On an outer phase of a switchboard bus, one strap feeds two 250 A breakers, and a second conductor has to double it as far as the nearer breaker's terminal, taking half of the 500 A. With X from the middle of the 10 mm gap between the phase's bars and depth from the breakers' backs, the first strap is 28 mm wide and fills the gap's far half and the front 5 mm of depth, with an inside bend radius of 10 mm; the bars begin 34.5 mm deep and are clamped by a square-necked M6 bolt 47.5 mm deep, and the breaker's M6 screw comes through the first strap at X 47 and ends 12.4 mm deep. Equally wide straps of other phases run alongside at 46 mm pitch, with 2.5 mm insulating fins midway, and an estimated fault peak of 56 kA can pass; 10,000 are needed a year.

This strap follows the first one from the bus to the near terminal and stops 12 mm past it, because beyond that point only one breaker's current flows. It is 5 × 28 mm, so its 250 A make 250 / 140 = 1.8 A/mm². The first strap alone would carry 3.6.

Copper strip is pierced and cropped in a die, which 10,000 a year pay for, and bent once. The outside of the bend has a radius of 10 mm and nests in the first strap. The leg overlaps the bar by 25 × 28 mm, and its 6.5 mm square hole lets the bolt through.

The terminal hole is tapped M6 through the full 5 mm, five turns, so no nut has to be held behind the breaker. In a fault, neighbouring straps push with 0.2 × 56² / 46 = 14 N/mm, along the 28 mm width, where the strap is stiffest.

Only 18 mm separate it from the next phase, so it is epoxy coated. The joint faces stay bare and silver plated.

The model, in CadQuery:

```python
"""Large inner strap."""

import cadquery as cq

COVER_T = 1.5
REBATE = 24
PHASE_PITCH = 89
STRAP_T, STRAP_BOLT_Y, STRAP_END, SQUARE = 5, 168, 12, 6.5
SHOULDER_Z = 95
BREAKER_Y = REBATE + COVER_T + SHOULDER_Z  # the plane of their backs
TERMINAL_X = -93

handle_x = 135  # from the board's centre line
strap_w = 28
terminal_d = 6

near = PHASE_PITCH - handle_x - TERMINAL_X
reach = near + STRAP_END
behind = STRAP_T
bolt = BREAKER_Y - STRAP_BOLT_Y
end = bolt - STRAP_END

# An L from the gap between a phase's bars to the near breaker's terminal. X runs from the middle of that gap, Y across the strap's width,
# and Z forward from the breakers' backs, so depths are negative.
strap = (
    cq.Workplane("XZ")
    .polyline([
        (reach, -behind),
        (0, -behind),
        (0, end),
        (STRAP_T, end),
        (STRAP_T, -behind - STRAP_T),
        (reach, -behind - STRAP_T),
    ])
    .close()
    .extrude(strap_w / 2, both=True)
)

# bends have one thickness inside
strap = (
    strap.edges("|Y")
    .edges(cq.selectors.NearestToPointSelector((STRAP_T, 0, -behind - STRAP_T)))
    .fillet(STRAP_T)
)
strap = (
    strap.edges("|Y")
    .edges(cq.selectors.NearestToPointSelector((0, 0, -behind)))
    .fillet(2 * STRAP_T)
)

bolt_hole = cq.Workplane("YZ").center(0, bolt).rect(SQUARE, SQUARE).extrude(2 * STRAP_T, both=True)
terminal_hole = cq.Workplane("XY").center(near, 0).circle(terminal_d / 2).extrude(-behind - 2 * STRAP_T)

result = strap.cut(bolt_hole).cut(terminal_hole)
```
